This part joins the right foot of a 2.9 kg walking robot to its ankle and lets the foot roll 30° each way. The origin is the ankle's centre; y points rearward along the roll axis, z up, and "out" is away from the other leg; mm.

- Rear: a servo horn, 22 across, with its face at y = 50.5. It has a 7.9 pilot, 0.8 high, and M2 threads on a 16 circle.
- Front: a flanged bearing, 8 outside, with its flange seated at y = −23 and facing forward.
- Below: a flat sole with its top at z = −32. M2.5 screws come up through it at 4 in and 19 out, at y = −8 and 38.5.
- The toe's rear wall stands at y = −25, up to z = −5.
- Loads: 3.7 N m from the servo at stall; 28 N of weight on one foot.
- Five a year.

Horn, bearing and sole ask for three faces, which a channel gives with two bends. It is laser-cut from 2 mm 5052-H32.

The rear cheek carries the torque. It widens outward from a round head of 10.5 mm radius and is at least 27 mm wide at the lower horn screws, where 3.7 N m makes less than 20 MPa. The front tab carries no torque, so it ends 7 mm above the axis.

The base is 37 mm wide, from 10.5 mm inward to 26.5 mm outward. That leaves room for two rows of screws 23 mm apart, which share the stall torque as 3,700 / 23 = 161 N a row. Four 4.2 mm holes take pressed-in nuts, and a 22 × 30 mm window saves weight between them.

Both seats on the roll axis are reamed to 7.99 mm: a press on the bearing, a slip on the horn's pilot. The bearing's seat has a 0.3 mm chamfer to start it.

The model, in CadQuery:

```python
"""Ankle yoke right."""

import math
import cadquery as cq

THICK = 2
M2_CLEAR = 2.2
CLINCH_HOLE = 4.2
FACE = 17  # half the case's thickness
LEG_SERVO_WIDTH = 28
HORN_FACE = 19
HORN_CIRCLE = 16
FORK = HORN_FACE  # from a servo's middle to the cheek on its horn
LEAD_IN = 0.3
BEARING_D = 8
SEAT_D = BEARING_D - 0.01  # reamed N7: a press on a bearing, a slip on a horn's pilot
ANKLE_Z = 35
CROSS_SIDE, SERVO_GAP = LEG_SERVO_WIDTH / 2, 0.5
ROLL_SERVO_Y = CROSS_SIDE + SERVO_GAP + FACE
PIVOT_L = 5
TAB_Y = -(CROSS_SIDE + PIVOT_L + FORK - FACE)  # inside of an ankle yoke's front tab
HEEL_Y = ROLL_SERVO_Y + HORN_FACE  # inside of the rear cheek
YOKE_W = 21
TAB_LOW = 7
ANKLE_GUSSET = 26.5
ANKLE_SCREWS = [(x, y) for x in (-4, 19) for y in (-8, HEEL_Y - 12)]
PAD_T = 1
SOLE_TOP = PAD_T + THICK


def at_y(y):
    """The plane that faces forward at y; a sketch on it reads (x, z)."""
    return cq.Workplane("XZ", origin=(0, y, 0))


def at_z(z):
    return cq.Workplane("XY", origin=(0, 0, z))


def touch(point, radius, side, centre=(0, 0)):
    """Where a line from point touches a circle."""
    dx, dy = point[0] - centre[0], point[1] - centre[1]
    angle = math.atan2(dy, dx) + side * math.acos(radius / math.hypot(dx, dy))
    return centre[0] + radius * math.cos(angle), centre[1] + radius * math.sin(angle)


def round_corner(plate, point, radius):
    """Rounds the edge of a plate whose middle is at point."""
    return plate.edges(cq.selectors.NearestToPointSelector(point)).fillet(radius)


def make_ankle_yoke_left():
    """Stands on the sole; its origin is the ankle's centre."""
    half, low = YOKE_W / 2, SOLE_TOP - ANKLE_Z
    root, shoulder = low + 2 * THICK, low + 6 * THICK
    middle, width = (ANKLE_GUSSET - half) / 2, ANKLE_GUSSET + half

    # floor and its two square bends
    front, rear = TAB_Y + THICK, HEEL_Y - THICK
    outer, inner = 2 * THICK * math.sqrt(0.5), THICK * math.sqrt(0.5)
    floor = (
        cq.Workplane("YZ", origin=(-half, 0, 0))
        .moveTo(front, low)
        .lineTo(rear, low)
        .threePointArc((rear + outer, root - outer), (HEEL_Y + THICK, root))
        .lineTo(HEEL_Y, root)
        .threePointArc((rear + inner, root - inner), (rear, low + THICK))
        .lineTo(front, low + THICK)
        .threePointArc((front - inner, root - inner), (TAB_Y, root))
        .lineTo(TAB_Y - THICK, root)
        .threePointArc((front - outer, root - outer), (front, low))
        .close()
        .extrude(width)
    )
    screws = at_z(low).pushPoints(ANKLE_SCREWS).circle(CLINCH_HOLE / 2).extrude(THICK)
    window = (
        at_z(low)
        .center(middle, (TAB_Y + HEEL_Y) / 2)
        .rect(22, 30)
        .extrude(THICK)
        .edges("|Z")
        .fillet(5)
    )
    floor = floor.cut(screws).cut(window)

    # front tab, with the chamfer at the mouth of its bearing's seat
    tab = (
        at_y(TAB_Y)
        .polyline([
            (-half, root),
            (ANKLE_GUSSET, root),
            (ANKLE_GUSSET, -TAB_LOW - 2),
            (2, TAB_LOW),
            (-half, TAB_LOW),
        ])
        .close()
        .extrude(THICK)
        .cut(at_y(TAB_Y).circle(SEAT_D / 2).extrude(THICK))
        .faces("<Y")
        .edges("%CIRCLE")
        .chamfer(LEAD_IN)
    )
    tab_middle = TAB_Y - THICK / 2
    tab = round_corner(tab, (ANKLE_GUSSET, tab_middle, -TAB_LOW - 2), 3)
    tab = round_corner(tab, (2, tab_middle, TAB_LOW), 6)
    tab = round_corner(tab, (-half, tab_middle, TAB_LOW), 4)

    # rear cheek
    cheek = (
        at_y(HEEL_Y)
        .moveTo(-half, root)
        .lineTo(ANKLE_GUSSET, root)
        .lineTo(ANKLE_GUSSET, shoulder)
        .lineTo(*touch((ANKLE_GUSSET, shoulder), half, 1))
        .threePointArc((0, half), (-half, 0))
        .close()
        .extrude(-THICK)
    )
    cheek = round_corner(cheek, (ANKLE_GUSSET, HEEL_Y + THICK / 2, shoulder), 3)
    # the seat for the horn's pilot, in the circle of horn screws
    pilot = at_y(HEEL_Y).circle(SEAT_D / 2).extrude(-THICK)
    horn_screws = (
        at_y(HEEL_Y)
        .polarArray(HORN_CIRCLE / 2, 45, 360, 4)
        .circle(M2_CLEAR / 2)
        .extrude(-THICK)
    )
    cheek = cheek.cut(pilot).cut(horn_screws)

    return floor.union(tab).union(cheek)


piece = make_ankle_yoke_left()

result = piece.mirror("YZ")
```
